- Spreads a mooring cleat's load under the thin foredeck of a plastic hull, whose two halves meet on the centre line.
- Datum: the aft face of a plywood bulkhead, and the deck's inside on the centre line. Distances run aft and down, in mm.
- Cleat: centred 67 aft, two M6 × 70 countersunk screws at 42 and 92. The cleat is 40 high and the deck 5 thick.
- The screws end in a tapped aluminium plate, 100 × 50 × 8, under the piece.
- The deck's inside falls away from the centre: 2 at 25 out, 5 at 50, 16 at 90.
- An opening in the deck begins 343 aft. The seam between it and the bulkhead needs a lap inside.
- Load: 5 kN on the line, across the cleat.
- Four a year.

The top must match a deck that curves both ways, and four a year pay for no mould, so the pad is sintered in PA12. It is bonded to both hull halves and to the bulkhead.

The screws set the depth. Of 70 mm, 40 pass the cleat, 5 the deck and 8 the plate; a 16 mm grip in the pad leaves 1 mm over. A pocket of 101 × 51 mm holds the plate, flush with an underside 24 mm below the deck.

A line 40 mm above the pad's middle brings 5 kN × 40 mm = 200 N m, half to each side. Beside the plate the pad is 130 mm long and 22 mm thick, so it bends at about 10 MPa. It is 180 mm wide, and thins outward as the deck falls.

A tongue, 60 mm wide, 6 mm thick in the middle and 3.5 mm at its edges, runs aft to the opening and laps the seam, so that no separate strap is needed there.

The model, in CadQuery:

```python
"""Cleat pad. Bonded under both shells and to the fore bulkhead: 5 kN across the cleat gives 10 MPa in it. Its tongue laps the seam as far as the foredeck opening.
x runs forward from the stern, with the bulkhead's aft face at 3780; z runs up, with the deck's inside at 1071 on the centre line."""

import cadquery as cq
from math import radians, tan

HULL_WALL = 5
HULL_W, WIDEST_X, PLAN_R = 205, 1750, 38500   # half width, where it lies, radius of the side in plan
RAIL_Z, RAIL_RISE, RAIL_LEAN = 741, 2.5, 24   # the widest line lies in one plane, which rises forward and leans outward
DRAFT = 1.5
HULL_ROWS = [
    (0, 491, 864, 0, 1, 6, 3, 50, 62, 0.62, 0.74),
    (340, 468, 921, 0, 1, 6, 3, 80, 70, 0.60, 0.74),
    (400, 464, 930, 0, 1, 6, 3, 84, 70, 0.60, 0.74),
    (530, 457, 947, 0, 1, 6, 3, 36, 32, 0.59, 0.62),
    (730, 447, 953, 0, 1, 6, 3, 36, 32, 0.58, 0.62),
    (860, 441, 951, 0, 1, 6, 3, 44, 34, 0.58, 0.66),
    (1300, 424, 976, 0, 1, 7, 3, 46, 32, 0.56, 0.67),
    (2100, 415, 1020, 0, 1, 8, 3, 48, 32, 0.55, 0.70),
    (2550, 420, 1046, 0, 1, 9, 3, 52, 34, 0.54, 0.68),
    (2950, 430, 1076, 0, 1, 10, 3, 90, 78, 0.53, 0.50),
    (3300, 443, 1076, 0, 1, 12, 3, 84, 68, 0.52, 0.50),
    (3680, 461, 1076, 0, 1, 14, 3, 74, 52, 0.51, 0.50),
    (4200, 494, 1068, 0, 1, 18, 3, 70, 52, 0.50, 0.48),
    (4640, 526, 1059, 0, 1, 22, 3, 60, 48, 0.50, 0.46),
    (5035, 560, 1046, 50, 0.94, 25, 4, 50, 32, 0.50, 0.45),
    (5200, 576, 1032, 85, 0.90, 24, 5, 48, 28, 0.48, 0.45),
    (5275, 584, 1005, 110, 0.90, 22, 6, 52, 27, 0.46, 0.44),
    (5330, 589, 970, 135, 0.91, 20, 8, 62, 26, 0.44, 0.43),
    (5378, 593, 918, 165, 0.93, 18, 11, 72, 25, 0.43, 0.42),
    (5420, 597, 848, 200, 0.95, 16, 14, 74, 23, 0.42, 0.42),
    (5456, 600, 766, 236, 0.98, 14, 17, 66, 21, 0.42, 0.42),
    (5494, 603, 668, 272, 1, 12, 20, 32, 18, 0.42, 0.42),
]
LOFT_X = [0, 90, 175, 248, 305, 350, 388, 420, 450, 480, 512, 548, 590, 635, 680, 720, 755, 788, 820, 856, 900, 960, 1040, 1150, 1300,
          1500, 1750, 2000, 2220, 2400, 2540, 2650, 2750, 2850, 2950, 3070, 3210, 3360, 3510, 3660, 3820, 4000, 4200, 4400, 4590, 4750,
          4885, 4995, 5080, 5148, 5202, 5246, 5283, 5315, 5344, 5370, 5394, 5416, 5437, 5457, 5476, 5494]
GIRTH = [-0.02, 0.05, 0.14, 0.26, 0.4, 0.55, 0.7, 0.82, 0.92, 1, 1.05, 1.12, 1.22, 1.35, 1.5, 1.68, 1.86, 2, 2.14, 2.32, 2.5, 2.65, 2.78, 2.88, 2.95, 3.01]
BOND = 0.08                             # glue line between the pad and the deck, and between the pad and the bulkhead
FORE_HATCH = (250, 112)
FORE_BULKHEAD_X = 3780
LAP_W = 60
LAP_T = 3
CLEAT_BACKING, CLEAT_PAD, CLEAT_GRIP = (100, 50, 8), (130, 180, 24), 16
COVER_X = 3312
CLEAT_X = 3713
CLEAT_SCREW = 25
TOP_Z = 2060
PORT = cq.Vector(0, 1, 0)
CLEAR = {3: 3.4, 4: 4.5, 5: 5.5, 6: 6.6, 8: 9, 10: 11, 12: 13.5}


def faired(x):
    """The row at x, on curves that pass through HULL_ROWS and never overshoot them."""
    k = min(max(sum(r[0] <= x for r in HULL_ROWS) - 1, 0), len(HULL_ROWS) - 2)

    def rate(i):
        i = min(max(i, 0), len(HULL_ROWS) - 2)
        a, b = HULL_ROWS[i], HULL_ROWS[i + 1]
        return [(v - u) / (b[0] - a[0]) for u, v in zip(a, b)]

    def slope(i):
        return [2 * p * q / (p + q) if p * q > 0 else 0 for p, q in zip(rate(i - 1), rate(i))]

    a, b = HULL_ROWS[k], HULL_ROWS[k + 1]
    h = b[0] - a[0]
    t = (x - a[0]) / h
    return [(1 + 2 * t) * (1 - t) ** 2 * u + t * (1 - t) ** 2 * h * p + t * t * (3 - 2 * t) * v + t * t * (t - 1) * h * q
            for u, v, p, q in zip(a, b, slope(k), slope(k + 1))]


def widest(x):
    """The widest line of the hull."""
    y = HULL_W - (x - WIDEST_X) ** 2 / (2 * PLAN_R)
    return cq.Vector(x, y, RAIL_Z + x * tan(radians(RAIL_RISE)) + (y - HULL_W) * tan(radians(RAIL_LEAN)))


def skin(x, s):
    """A point of the port side: s is 0 at the keel, 1 at the widest line, 2 on the shoulder and 3 at the crown; three conics."""
    _, keel, crown, drop, share, deadrise, camber, knuckle, inset, bilge, shoulder = faired(x)
    w, mid = widest(x).y * share, widest(x).z - drop
    edge = cq.Vector(x, w - inset, crown - (w - inset) * tan(radians(camber)))
    bend = cq.Vector(x, w, edge.z - knuckle)
    corners = [cq.Vector(x, 0, keel), cq.Vector(x, w, keel + w * tan(radians(deadrise))), cq.Vector(x, w, mid), bend,
               (bend + edge) * 0.5, edge, cq.Vector(x, 0, crown)]
    k = min(max(int(s), 0), 2)
    t, full = s - k, shoulder if k else bilge
    weights = ((1 - t) ** 2, 2 * t * (1 - t) * full / (1 - full), t * t)
    return sum((p * u for p, u in zip(corners[2 * k:], weights)), cq.Vector()) * (1 / sum(weights))


def outward(x, s):
    return (skin(x, s + 0.001) - skin(x, s - 0.001)).cross(skin(x + 0.5, s) - skin(x - 0.5, s)).normalized()


def faired_body(depth):
    """The port half of the faired hull, that deep under the skin; it runs a little past the centre plane."""
    middle = [skin(WIDEST_X * 2, s) for s in GIRTH]
    run = [sum((b - a).Length ** 0.75 for a, b in zip(middle, middle[1:k + 1])) for k in range(len(GIRTH))]

    def square(x, y, z):
        """Both end sections are flat, and the transom has draft."""
        return cq.Vector(x - depth if x else depth + y * tan(radians(2 * DRAFT)), y, z)

    sections = []
    for x in LOFT_X:
        end = x in (0, LOFT_X[-1])
        stations = [x if not end else x - depth * (1 - outward(x, s).x) if x else depth for s in GIRTH]
        points = [skin(station, s) - outward(station, s) * depth for station, s in zip(stations, GIRTH)]
        points += [cq.Vector(p.x, -30, p.z) for p in (points[-1], points[0])]
        if end:
            points = [square(x, p.y, p.z) for p in points]
        corners = [*points[-3:], points[0]]
        sections.append(cq.Wire.assembleEdges([cq.Edge.makeSpline(points[:-2], parameters=run),
                                               *[cq.Edge.makeLine(a, b) for a, b in zip(corners, corners[1:])]]))
    return cq.Solid.makeLoft(sections)


CLEAT_RUN = skin(CLEAT_X + CLEAT_SCREW, 3) - skin(CLEAT_X - CLEAT_SCREW, 3)
FORE_CLEAT = cq.Plane(origin=skin(CLEAT_X, 3), xDir=CLEAT_RUN, normal=CLEAT_RUN.cross(PORT))
BED = HULL_WALL + BOND


def slab(xs, zs, width):
    """The port half of a block across the centre plane, between two stations and two heights."""
    return (cq.Workplane("XY")
            .box(xs[1] - xs[0], width / 2, zs[1] - zs[0], centered=False)
            .translate((xs[0], 0, zs[0])))


CLEAT_NUTS = cq.Workplane(FORE_CLEAT).workplane(offset=-HULL_WALL - CLEAT_GRIP)

(length, width, t), inside, end = CLEAT_PAD, FORE_CLEAT.origin.z - HULL_WALL, FORE_BULKHEAD_X - BOND
nut_recess = CLEAT_NUTS.rect(CLEAT_BACKING[0] + 1, CLEAT_BACKING[1] + 1).extrude(-t)
screw_holes = CLEAT_NUTS.pushPoints([(s * CLEAT_SCREW, 0) for s in (-1, 1)]).circle(CLEAR[6] / 2).extrude(t)

pad = (
    slab((end - length, end), (inside - t, TOP_Z), width)
    .union(slab((COVER_X + FORE_HATCH[0] / 2, end), (inside - 2 * LAP_T, TOP_Z), LAP_W))
    .intersect(cq.Workplane(obj=faired_body(BED)))
    .mirror("XZ", union=True)
    .cut(nut_recess)
    .cut(screw_holes)
)

result = pad
```
